One small part has two jobs at the rear end of a hollow motor shaft: it clamps the brake's hub in place and carries the motor's magnetic encoder ring.

z = 0 is the brake hub's end face, Ø33. From there the shaft has a Ø28 step up to z = 2, then a thread M27 × 0.75 up to its end at z = 8.5. The fixed brake body surrounds you with a Ø38 bore up to z = 7; its coil's stray field must not disturb the encoder.

The ring is Ø48 outside, Ø40 inside and 2.5 thick. It is bonded in, with its track at z = 11. A second ring, Ø38, turns inside it from z = 9 up. Everything here must fit a Ø54 room.

The brake puts 2 N m into the clamped faces. The shaft runs at 3000 rpm. The part has to come off for brake service, with access only from the encoder's side. 300 a year.

Steel answers the stray field: a steel floor between coil and rings screens them. Free-cutting steel also turns quickly and holds a fine thread.

The part is a nut with a dish on top. The Ø36 body passes the brake's bore with 1 mm all round. Its first 2 mm are centred on the shaft's Ø28 step, so the ring runs true whatever play the thread has. Past a 2.2 mm relief come 4.3 mm of M27 × 0.75, more than five turns.

Above the brake the body widens to a Ø49.8 dish, 0.5 mm clear of it. The 1 mm floor is flush with the shaft's end at z = 8.5 and sets the ring's height; a 1.2 mm rim centres it.

With a friction of 0.15, holding 2 N m at about 15 mm radius takes 0.9 kN. Tightening to 8 N m gives some 1.7 kN. Two Ø2 holes, 31.5 apart, take a pin spanner from the open side, with about 250 N on each pin.

CAD program (build123d, mm):

```python
"""Large encoder hub. The brake hub's end face, z = 0 in the brief, lies at z = 96.5 here; the encoder's side is up."""

import math
from types import SimpleNamespace
from build123d import *

XT30, MR30, MICRO_FIT, PICO_LOCK, GH, SH = (2.6, 5, 7), (2.6, 3.5, 7), (2.2, 3, 7), (1.1, 2, 3), (2.1, 1.25, 3), (1.6, 1, 3)


def port(kind, angle, mouth, side=0):
    """A side-entry socket on a round board, whose mouth lies along a ray and to its left."""
    return SimpleNamespace(kind=kind, z=kind[0], pitch=kind[1], depth=kind[2], angle=angle, mouth=mouth, side=side)


LARGE = SimpleNamespace(
    name="Large", od=106, bore=99, seat_bore=80, seat_t=6, window=74, shell_m=5, shell_hole=5.8,  # shell and its inner flange, whose holes are ISO 273 coarse
    screws=12, m=4, pcd=90, thread=9, pilot=80, tack=3, output_screw=30, shell_screw=20, unit_screw=12,  # bolt circle of the joint
    flange_t=6, web_d=72, web_z=3, hub_z=16.5, nose_seal=34, nose_seal_w=4, tube_d=21, tube_bore=16, tube_bearing=27,  # output flange and cable tube
    pitch_d=63.5, spline_d=82, spline_pcd=74, spline_bore=7.5, spline_screw=20, register=66, cam_d=45.2, cam_w=9,  # size 25 gear
    roller=4, race_d=76, race_z=13, race_step=17,  # output bearing
    hat_z=8.5, outer_z=23.5, spline_z=25, plate_z=37, carrier_z=44, seat_z=50, scallop=8,
    shaft_bore=23, journal=30, bearing_od=42, seal_od=37, washer_id=35, washer_t=0.5, nut_af=32,
    stator_d=70, stack=25, rim=2, gap_d=51, rotor_bore=40, stack_z=51, carrier_d=78,
    brake_d=70, brake_t=14, brake_pcd=62, motor_ring=48, output_ring=38, reader_d=53, reader_pcd=40, board_d=78, board_hole=18,
    reader_bore=28, steady_z=-1.5,  # the tube's bearing reaches into the reader, so that its lock ring stays 1.3 under the motor socket's pins
    outer=port(XT30, 0, 26.5), outer_bus=port(GH, 0, 32, 12), inner=port(XT30, 140, 18), inner_bus=port(GH, 40, 21), wrist=port(MICRO_FIT, 95, 16),
    motor=port(MR30, 240, 24.4, -4), sensor=port(SH, 240, 32, 7), brake=port(SH, 200, 32), encoder=port(SH, 326, 32),
    bridge_row=16.7, bridge_pitch=12, pad_l=38, pad_w=7,  # power stage and its gap pad
    annulus=44, lead=2.2, lead_r=37.4, lead_slot=20, notch=33, grommet_d=17.4, clamp_d=14, wave=3.5)  # cable ways
SMALL = SimpleNamespace(
    name="Small", od=85, bore=78, seat_bore=60, seat_t=5, window=54, shell_m=4, shell_hole=4.8,  # shell and its inner flange, whose holes are ISO 273 coarse
    screws=8, m=3, pcd=69, thread=6.5, pilot=60, tack=2.5, output_screw=25, shell_screw=16, unit_screw=10,  # bolt circle of the joint
    flange_t=5.5, web_d=52, web_z=0, hub_z=13, nose_seal=22, nose_seal_w=3, tube_d=13, tube_bore=10, tube_bearing=18,  # output flange and cable tube
    pitch_d=43.2, spline_d=62, spline_pcd=54, spline_bore=6.2, spline_screw=18, register=46, cam_d=30.3, cam_w=6.5,  # size 17 gear
    roller=3, race_d=56, race_z=11.5, race_step=14.5,  # output bearing
    hat_z=7.5, outer_z=19.5, spline_z=21, plate_z=31, carrier_z=37.5, seat_z=41.5, scallop=6.6,
    shaft_bore=14, journal=20, bearing_od=32, seal_od=26, washer_id=26.4, washer_t=0.4, nut_af=22,
    stator_d=50, stack=14, rim=1.6, gap_d=35, rotor_bore=26, stack_z=45, carrier_d=57,
    brake_d=52, brake_t=13, brake_pcd=45, motor_ring=34, output_ring=24, reader_d=36, reader_pcd=27, board_d=58, board_hole=13,
    reader_bore=16.5, steady_z=0.3,  # the tube's bearing lies above the reader
    outer=port(MICRO_FIT, 0, 19.5), outer_bus=port(GH, 0, 22.5, 9.3), inner=port(MICRO_FIT, 95, 14.5), inner_bus=port(GH, 155, 12),
    motor=port(PICO_LOCK, 240, 22.5, -1), sensor=port(PICO_LOCK, 240, 22.5, 4), brake=port(SH, 128, 23.3), encoder=port(SH, 326, 23.3),
    bridge_row=19, bridge_pitch=8.2, pad_l=26, pad_w=5,  # power stage and its gap pad
    annulus=34.5, lead=1.4, lead_r=27.8, lead_slot=14, notch=24.5, grommet_d=11, clamp_d=7.8, wave=2)  # cable ways
LEAD_IN = 0.5
GLUE = 0.05
GEAR_PILOT = 1.5
BEARING_W = 7
SEAL_W = 4
LIP = 1
WASHER_H = 1.6
CARRIER_LIP = 1.5
WINDING = 4
SEAM_GAP = 0.25
BOARD_T = 1.6
SPACER_L = 3
RING_TOP = 4
RING_T = 2
READ_GAP = 0.5
CHIP_T = 1
DISH_T, DISH_RIM, HUB_PILOT, SPANNER_D, SPANNER_DEPTH = 1, 1.2, 2, 2, 2.5  # the motor ring's hub, with holes for a pin spanner
LOCK_T = 2
TUBE_BEARING_W = 4
SIGNAL_SLOT = 8
WAVE_HUB = 2
BRAKE_HUB = 7
SHAFT_NUT_T = 4
RUN_OUT = 2.2
for j in (LARGE, SMALL):
    half = 180 / j.screws
    j.output_angles = [2 * half * k for k in range(j.screws)]  # screws to the neighbour, reached through the scallops
    j.land_angles = [a + half for a in j.output_angles]  # between the scallops
    j.tack_angles, j.dowel_angle = (half, 180 + half), 90 + half
    j.unit_angles = (90 + half, 270 + half)  # hold the unit together; their heads clock it in the shell
    j.shell_angles = [a for a in j.land_angles if a not in j.unit_angles]
    j.held_by = (j.shell_angles, j.shell_m), (j.unit_angles, j.m)
    j.flange_d = j.bore - 2 * SEAM_GAP
    j.brim_d, j.spline_pilot, j.bell_bore = j.flange_d - 2, j.register + 2, j.brake_d + 0.2
    j.spline_seat = j.carrier_z - j.m - 0.5
    j.seal_z = j.plate_z - GEAR_PILOT
    j.washer_z = j.seal_z + SEAL_W + LIP
    j.bearing_z, j.plate_back = j.washer_z + WASHER_H, j.carrier_z + 2
    j.lip_z = j.stack_z + j.stack + WINDING + 1
    j.rear_z = j.lip_z + CARRIER_LIP
    j.brake_z = j.rear_z + BEARING_W
    j.brake_top = j.brake_z + j.brake_t
    j.ring_top = j.brake_top + RING_TOP
    j.reader_z = j.ring_top + READ_GAP + CHIP_T
    j.ceiling = j.reader_z + BOARD_T
    j.tube_bearing_z, j.bell_top = j.ceiling + j.steady_z, j.ceiling + TUBE_BEARING_W
    j.board_z = j.bell_top + SPACER_L
    j.cam_end, j.nose_seal_z, j.grommet_z = j.seal_z - 1, j.hub_z - j.nose_seal_w, j.web_z - 1
    j.wave_z, j.rear_step, j.encoder_hub_z = j.cam_end - j.cam_w - WAVE_HUB, j.brake_z - 0.5, j.brake_z + BRAKE_HUB
    j.shaft_z, j.nose_end, j.shaft_end = j.nose_seal_z + 0.5, j.wave_z - SHAFT_NUT_T - 1, j.ring_top - RING_T - 0.5
    j.step, j.shaft_thread, j.nose, j.tube_journal = j.journal - 2, j.journal - 3, j.journal - 4, j.tube_d - 1
    j.step_start, j.step_end, j.rotor_end = j.wave_z + RUN_OUT, j.encoder_hub_z + HUB_PILOT, j.stack_z + j.stack + 1
    j.shaft_threads, j.hub_thread_z = [(j.nose_end, j.step_start - 1.2), (j.shaft_end, j.step_end + 1.2)], j.step_end + RUN_OUT
    j.lock_z = j.tube_bearing_z + TUBE_BEARING_W
    j.tube_thread = (j.lock_z + LOCK_T, j.lock_z - 1)
    j.notches = [(j.motor.angle, j.lead_slot), (j.brake.angle, SIGNAL_SLOT), (j.encoder.angle, SIGNAL_SLOT)]
DOWN = (Align.CENTER, Align.CENTER, Align.MAX)


def polar(r, angle):
    return r * math.cos(math.radians(angle)), r * math.sin(math.radians(angle))


def circle_of(pcd, angles, z=0):
    return [Pos(*polar(pcd / 2, a), z) for a in angles]


def corners(profile):
    """(radius, z) of a turned profile, whose rows are (diameter, z) or (diameter, z, chamfer)."""
    points, out = [(row[0] / 2, row[1]) for row in profile], []
    for k, (here, row) in enumerate(zip(points, profile)):
        if len(row) == 2:
            out.append(here)
            continue
        for other in (points[k - 1], points[(k + 1) % len(points)]):
            part = row[2] / math.dist(here, other)
            out.append(tuple(a + (b - a) * part for a, b in zip(here, other)))
    return out


def section(profile):
    """The sketch of a turned profile, to revolve about z."""
    with BuildSketch(Plane.XZ) as sketch:
        with BuildLine():
            Polyline(*corners(profile), close=True)
        make_face()
    return sketch.sketch


def holes(places, d, depth):
    """Holes that go down each place's z."""
    with Locations(*places):
        Cylinder(d / 2, depth, align=DOWN, mode=Mode.SUBTRACT)


def encoder_hub_profile(j):
    """The shaft's rear nut, centred on its step. The magnet ring lies in the dish, whose steel floor screens both rings from the brake's coil."""
    body, dish, seat, floor = j.journal + 6, j.motor_ring + 1.8, j.motor_ring + GLUE, j.shaft_end
    return [(j.step, j.encoder_hub_z, 0.3), (body, j.encoder_hub_z, LEAD_IN), (body, floor - DISH_T), (dish, floor - DISH_T), (dish, floor + DISH_RIM),
            (seat, floor + DISH_RIM, 0.3), (seat, floor), (j.shaft_thread, floor), (j.shaft_thread, j.hub_thread_z), (j.step, j.hub_thread_z)]


def spanner_holes(j):
    return circle_of(j.journal + 1.5, (0, 180), j.shaft_end)


j = LARGE

with BuildPart() as hub:
    revolve(section(encoder_hub_profile(j)))
    holes(spanner_holes(j), SPANNER_D, SPANNER_DEPTH)

result = hub.part
```
